Design the front cover of a tracked robot's hull. It hides cables on the hull's lid and sheds water. Datum: the lid's top, the hull's front face and the centre line, in mm.

- Hull sides at ±242, with an M5 thread each side, 215 aft and 7.25 below the lid's top. The tracks begin at ±265.
- In front, a nose panel 73 high, 146 to each side at its top and 160 at the lid.
- Behind, side covers begin 251 aft. There their shoulders are 89 high and ±214 wide, and slope out to ±244 at 6 high, then drop to 13 below the lid.
- A raised deck of steel sheet is joined for good along the rear edge. Its foot lies 90 high, 247 aft.
- A camera under the monitor swings low above, so stay as low as the neighbours allow.
- It comes off by hand. 120 a year.

One folded piece of 2 mm DC01 can meet all these edges, and it welds to the steel deck behind. It is laser-cut, folded and powder coated.

The top is a single flat face that climbs from 73 mm at the nose to 89 at the rear, straight between its neighbours and no higher, which leaves the camera its room. It widens from 146 to 214 mm each side.

Six bends do the rest. On each side a cheek and a sloping shoulder are folded from the top, and a short skirt from the shoulder. Cheek and shoulder can't also be bent from each other, so a seam stays between them. The outside bend radius is 8 mm.

The skirts lie against the hull's sides. A 5.5 mm hole in each takes the one M5 screw. At ±244 mm the skirts stay 21 mm from the tracks.

The part in CadQuery (millimetres):

```python
"""Bonnet. x runs to the robot's left from the centre line, y aft and z up; the hull's front face is at y = -570 and the lid's top at z = 344."""

import math
import cadquery as cq

LEFT = (1, 0, 0)
BOTH = (1, -1)
CLEAR = {3: 3.4, 4: 4.5, 5: 5.5, 6: 6.6, 8: 9, 10: 11, 12: 13.5}
HULL_X = 242
HULL_FRONT = -570
HULL_TOP = 344
LID_T = 14.5
LID_Z = HULL_TOP - LID_T
SHOULDER_Z = 433
SHOULDER_X = 214
NOSE_TOP = 417
STEP_Y = -320
CHEEKS_Y = (-370, 390)
COVER_T = 2
COVER_R = 8
COVER_GAP = 1
SKIRT_X, SKIRT_Z, SKIRT_SCREWS_Y, SKIRT_SCREW_Z = HULL_X + COVER_T, (331, 350), (-355, -198, 14, 226), LID_Z + LID_T / 2
NOSE_X = 160
NOSE_TOP_X = 146


def mirrored(*corners):
    """The corners of one half, and the same on the other side of u = 0."""
    return [*corners, *[(-c[0], *c[1:]) for c in reversed(corners)]]


def facet(*points):
    """The plane through three points."""
    a, b, c = [cq.Vector(p) for p in points]
    return cq.Plane(a, None, (b - a).cross(c - a))


def meet(a, b, c):
    """The corner of three planes."""
    corner = cq.Vector(0, 0, 0)
    for p, q, r in ((a, b, c), (b, c, a), (c, a, b)):
        corner += q.zDir.cross(r.zDir) * p.origin.dot(p.zDir)
    return corner * (1 / a.zDir.dot(b.zDir.cross(c.zDir)))


def trimmed(corners, start, away):
    """The part of a convex polygon that lies beyond start in the direction away."""
    kept = []
    for a, b in zip(corners, corners[1:] + corners[:1]):
        from_a, from_b = (a - start).dot(away), (b - start).dot(away)
        if from_a >= 0:
            kept.append(a)
        if from_a * from_b < 0:
            kept.append(a + (b - a) * (from_a / (from_a - from_b)))
    return kept


def folded(*facings):
    """A folded piece of the cover, by the corners of its outer faces. Each face is bent from the first that it borders on, and leaves a seam to the others."""
    facings = [[cq.Vector(p) for p in corners] for corners in facings]
    flats = list(facings)
    normals = [facet(*corners[:3]).zDir for corners in facings]
    inward = [n * math.copysign(1, n.dot(cq.Vector(0, 0, HULL_TOP) - corners[0])) for n, corners in zip(normals, facings)]
    folds = {}
    for k in range(len(facings)):
        for j in range(k):
            edge = [p for p in facings[k] if p in facings[j]]
            if len(edge) == 2:
                share = math.tan(inward[j].getAngle(inward[k]) / 2)
                setback = COVER_T * share + 0.3 if k in folds else COVER_R * share
                for own, other in ((k, j), (j, k)):
                    away = (inward[other] - inward[own] * inward[own].dot(inward[other])).normalized()
                    start = edge[0] + away * setback
                    flats[own] = trimmed(flats[own], start, away)
                folds.setdefault(k, (j, start))

    pieces = [
        cq.Solid.extrudeLinear(cq.Wire.makePolygon(flat, close=True), [], way_in * COVER_T)
        for flat, way_in in zip(flats, inward)
    ]
    for k, (j, start) in folds.items():
        centre = start + inward[j] * COVER_R
        axis = inward[j].cross(inward[k]).normalized()
        spokes = [[p - centre for p in flats[n]] for n in (j, k)]
        spans = [sorted(p.dot(axis) for p in side if p.cross(axis).Length < COVER_R + 1e-4) for side in spokes]
        low, high = max(span[0] for span in spans) + COVER_GAP, min(span[-1] for span in spans) - COVER_GAP
        bend = (
            cq.Workplane(cq.Plane(start, inward[j], inward[j].cross(axis)))
            .moveTo(COVER_T / 2, (low + high) / 2)
            .rect(COVER_T, high - low)
            .revolve(math.degrees(inward[j].getAngle(inward[k])), (COVER_R, 0), (COVER_R, 1))
        )
        pieces.append(bend.val())
    return cq.Workplane(obj=pieces[0].fuse(*pieces[1:]).clean())


COVER_FRONT = HULL_FRONT + COVER_GAP
BONNET = cq.Plane((0, STEP_Y, SHOULDER_Z), LEFT, (0, SHOULDER_Z - NOSE_TOP, COVER_FRONT - STEP_Y))  # y runs down it, z into it
FLANK = facet((SKIRT_X, 0, SKIRT_Z[1]), (SKIRT_X, 1, SKIRT_Z[1]), (SHOULDER_X, 0, SHOULDER_Z))


def on_side(s, *corners):
    return [(s * x, y, z) for x, y, z in corners]


def skirt(front, rear):
    return [(SKIRT_X, front, SKIRT_Z[1]), (SKIRT_X, rear, SKIRT_Z[1]), (SKIRT_X, rear, SKIRT_Z[0]), (SKIRT_X, front, SKIRT_Z[0])]


apron = skirt(CHEEKS_Y[0], STEP_Y)
brow, chin, back = (NOSE_TOP_X, COVER_FRONT, NOSE_TOP), (NOSE_X, COVER_FRONT, HULL_TOP + COVER_GAP), (SHOULDER_X, STEP_Y, SHOULDER_Z)
crease = meet(facet(apron[0], chin, brow), FLANK, BONNET).toTuple()
sides = [on_side(s, *face) for s in BOTH for face in ((brow, chin, apron[0], crease), (crease, *apron[:2], back), apron)]

screw_holes = (
    cq.Workplane("YZ")
    .moveTo(SKIRT_SCREWS_Y[0], SKIRT_SCREW_Z)
    .circle(CLEAR[5] / 2)
    .extrude(SKIRT_X, both=True)
)

result = folded(mirrored(brow, crease, back), *sides).cut(screw_holes)
```
